Please design the lid over the cord gear in the back of a child's artificial hand; 40 a year.

Datum: the plane of three post ends, x toward the thumb, z toward the fingers.
- Opening corners (x, z): (-35, -14.5), (18, -14.5), (17, -44), (6, -66), (-21, -66), (-33, -44), rounded to 8 mm.
- Posts, 5 mm thick with 1.8 mm pilots 8.5 deep: (-27, -20.5), (9, -20.5), (-7.4, -61).
- The hand's back, which the lid continues, stands about 10 mm above the datum at the finger end and 8.5 at the wrist end, and falls up to 5 toward the sides.
- Two slides run 0.3 mm below the datum. Each has two 2 mm pins, 14 apart along its path, that must not creep out. The upper pins rest at (6.5, -31.7) and (-23.6, -31.3). Both slides travel 17 mm toward the wrist, leaning 8 degrees to the little finger and 12 to the thumb respectively.

It meets sweat, washing and knocks, and comes off for service.

The lid has to match a curved back, rest on three posts and keep four moving pins in. I make it in PA12 by powder printing, since each hand is scaled and a mould would serve one child. It is built standing, so that no layer steps show on the crown.

The body is a 2 mm skin, 0.25 mm clear of the opening all round. Under it, two ribs 2 mm wide reach down to the datum, one along each slide's path. They leave 0.3 to 0.5 mm over the pins, so a loose one cannot climb out. Each rib runs from 6 mm above the upper pin's rest to 34 below it. The lower pin, at full travel, is 31 below.

Three 7 mm bosses stand on the posts. A 2.2 mm tapping screw passes a 2.5 mm hole in each, and its head sits in a 4.8 mm recess with 2.5 mm of nylon under it. A 9.5 mm screw then enters the post by 7 mm, short of the pilot's end.

CAD program (CadQuery, mm):

```python
"""Cover, placed as in the whole hand: the origin lies at the open forearm end, z toward the fingers.
The brief's datum is the plane y = DECK_Y in the frame DECK, and its x and z are those of DECK."""

import math
import cadquery as cq

PLAY = 0.3  # each side of a sliding or swinging piece
CUFF_TURN = -14  # the sections from forearm to wrist are turned so far about z
HAND_TURN = -4  # the fingers close toward the thumb's tip
PALM_WALL = 2
SKIN_ROWS = [  # z, left, right, front, back, fullness, turn
    (0, -38, 50, -44, 44, 2, CUFF_TURN),
    (16, -37, 46, -41, 41, 2, CUFF_TURN),
    (33, -36.5, 42, -38.5, 38.5, 2, CUFF_TURN),
    (50, -36, 39, -36.5, 36.5, 2, CUFF_TURN),
    (66, -35.5, 37, -35, 35, 2, CUFF_TURN),
    (85, -35.5, 35.5, -32.5, 32.5, 2, CUFF_TURN),
    (110, -34, 34, -28.5, 28.5, 2.1, CUFF_TURN),
    (140, -33, 32.5, -24.5, 25.5, 2.2, CUFF_TURN),
    (153, -33.5, 31.5, -22, 23.5, 2.3, -10),
    (165, -36.5, 31.5, -18.5, 21.5, 2.4, -7),
    (175, -40, 32, -16, 20, 2.6, -5),
    (187, -43, 32, -13, 18, 2.9, HAND_TURN),
    (199, -45, 32, -11, 15.5, 3.6, HAND_TURN),
    (209, -46.5, 32.5, -9.5, 14, 4.6, HAND_TURN),
    (226, -48, 32.5, -8, 14, 5, HAND_TURN),
]
THUMB_BALL = [(10, 175, 17, 19, 17, 0), (27, 170, 8, 9, 16, 0)]  # x, z, height, spread across, spread along, slant
PALM_RELIEF = [(-29, 171, 4.5, 13, 17, 0), (-11, 186, -2.5, 12, 14, 0), (-16, 198, -2, 26, 4, 0.3)]  # the heel, the hollow and the crease
KNUCKLE_AT, KNUCKLE_TILT = (0, 5.5, 212.5), 6
PALM_BEVEL = 20
CORD_ARM = 7.5
FINGERS = {  # place along the knuckle pin, length of the base section, height of the escape hole, depth of the tip's dome
    "index": (22, 47, 19, 7), "middle": (0, 46.5, 17.5, 7), "ring": (-21, 39.5, 14, 7), "little": (-39.5, 22, None, 6)}
DECK_TILT = 12
TRACKS = {"inner": (("index", "middle"), 8), "outer": (("ring", "little"), -12)}  # two fingers, and the slant toward the wrist
FORK_Z = -32
FORK_SIDE = 8
COVER_CORNERS, COVER_R, COVER_GAP = [(-35, -14.5), (18, -14.5), (17, -44), (6, -66), (-21, -66), (-33, -44)], 8, 0.25
POSTS = [(-27, -20.5), (9, -20.5), (-7.4, -61)]
COVER_SEAT = 2.5
COVER_BOSS = 7
COVER_SCREW = (2.2, 9.5, 4.2, 1.8)  # shank, length, head, head height
HAND = (cq.Location(KNUCKLE_AT)
        * cq.Location((0, 0, 0), (0, 0, 1), HAND_TURN)
        * cq.Location((0, 0, 0), (0, 1, 0), -KNUCKLE_TILT))


def polar(radius, angle):
    return radius * math.cos(math.radians(angle)), radius * math.sin(math.radians(angle))


DECK = HAND * cq.Location((0, *polar(CORD_ARM, 180 + PALM_BEVEL))) * cq.Location((0, 0, 0), (1, 0, 0), DECK_TILT)
DECK_Y = FORK_SIDE / 2 + PLAY


def faired(rows, count):
    """Rows at even steps, on curves that pass through the given ones and never overshoot them."""
    steps = [math.hypot(b[0] - a[0], max(abs(v - u) for u, v in zip(a[1:5], b[1:5]))) for a, b in zip(rows, rows[1:])]
    rates = [[(v - u) / h for u, v in zip(a, b)] for a, b, h in zip(rows, rows[1:], steps)]
    slopes = [rates[0], *([2 * p * q / (p + q) if p * q > 0 else 0 for p, q in zip(a, b)] for a, b in zip(rates, rates[1:])), rates[-1]]
    starts, out = [sum(steps[:k]) for k in range(len(steps) + 1)], []
    for i in range(count):
        s = i * starts[-1] / (count - 1)
        k = max(j for j in range(len(steps)) if starts[j] <= s)
        t, h = (s - starts[k]) / steps[k], steps[k]
        out.append([(1 + 2 * t) * (1 - t) ** 2 * a + t * (1 - t) ** 2 * h * p + t * t * (3 - 2 * t) * b + t * t * (t - 1) * h * q
                    for a, b, p, q in zip(rows[k], rows[k + 1], slopes[k], slopes[k + 1])])
    return out


def row_at(rows, z):
    fine = faired(rows, 200)
    a, b = next((a, b) for a, b in zip(fine, fine[1:]) if b[0] >= z)
    return [u + (v - u) * (z - a[0]) / (b[0] - a[0]) for u, v in zip(a, b)]


def inset(row, wall):
    z, left, right, front, back, *rest = row
    return z, left + wall, right - wall, front + wall, back - wall, *rest


def ring(row, count, swells):
    """Points round one row; swells raise its front."""
    z, left, right, front, back, fullness, turn = row
    points = []
    turn_c, turn_s = polar(1, turn)
    for k in range(count):
        c, s = polar(1, 140 + 360 * k / count)
        full = (abs(c) ** fullness + abs(s) ** fullness) ** (-1 / fullness)
        u, v = (right - left) / 2 * full * c, (back - front) / 2 * full * s
        px = (left + right) / 2 + u * turn_c - v * turn_s
        py = (front + back) / 2 + u * turn_s + v * turn_c
        facing = min(max(0.15 - 1.6 * s, 0), 1)
        rise = sum(high * math.exp(-((px - x) / across) ** 2 - ((z - level - slant * (px - x)) / along) ** 2) for x, level, high, across, along, slant in swells)
        points.append(cq.Vector(px, py - rise * facing ** 2 * (3 - 2 * facing), z))
    return points


def lofted(rings):
    """A solid through rings of points; each ring is four splines that meet smoothly."""
    wires = []
    for ring_points in rings:
        quarter, points = len(ring_points) // 4, ring_points + ring_points[:3]
        ways = [((points[k + 1] - ring_points[k - 1]) * 8 - (points[k + 2] - ring_points[k - 2])) * (1 / 12) for k in range(0, len(ring_points) + 1, quarter)]
        wires.append(cq.Wire.assembleEdges([
            cq.Edge.makeSpline(points[k * quarter:(k + 1) * quarter + 1], tangents=ways[k:k + 2], parameters=list(range(quarter + 1)), scale=False)
            for k in range(4)]))
    return cq.Workplane(obj=cq.Solid.makeLoft(wires))


def posts(d, y=0):
    """Round bars at the posts, from y to 30 in the frame DECK."""
    return cq.Workplane("XZ", origin=(0, y, 0)).pushPoints(POSTS).circle(d / 2).extrude(y - 30)


skin = lofted([ring(r, 48, THUMB_BALL + PALM_RELIEF) for r in faired(SKIN_ROWS, 48)])
palm_room = lofted([ring(inset(row_at(SKIN_ROWS, z), PALM_WALL), 40, THUMB_BALL + PALM_RELIEF) for z in range(132, 220, 5)])

plug = (
    cq.Workplane("XZ", origin=(0, DECK_Y, 0))
    .polyline(COVER_CORNERS).close()
    .offset2D(-COVER_GAP)
    .extrude(-30)
    .edges("|Y").fillet(COVER_R - COVER_GAP)
)

# what is taken out between ribs and bosses
room = cq.Workplane().box(70, 30, 60, centered=(True, False, True)).translate((-8, DECK_Y - 1, -42))
for pair, slant in TRACKS.values():
    rib = (
        cq.Workplane().box(2, 30, 40)
        .translate((0, 10, FORK_Z - 14))
        .rotate((0, 0, 0), (0, 1, 0), slant)
        .translate((sum(FINGERS[f][0] for f in pair) / 2, 0, 0))
    )
    room = room.cut(rib)
room = room.cut(posts(COVER_BOSS))
pocket = palm_room.intersect(cq.Workplane(obj=room.val().moved(DECK)))

cover = (
    skin.intersect(cq.Workplane(obj=plug.val().moved(DECK)))
    .cut(pocket)
    .cut(cq.Workplane(obj=posts(COVER_SCREW[0] + 0.3).val().moved(DECK)))
    .cut(cq.Workplane(obj=posts(COVER_SCREW[2] + 0.6, DECK_Y + COVER_SEAT).val().moved(DECK)))
)

result = cover
```
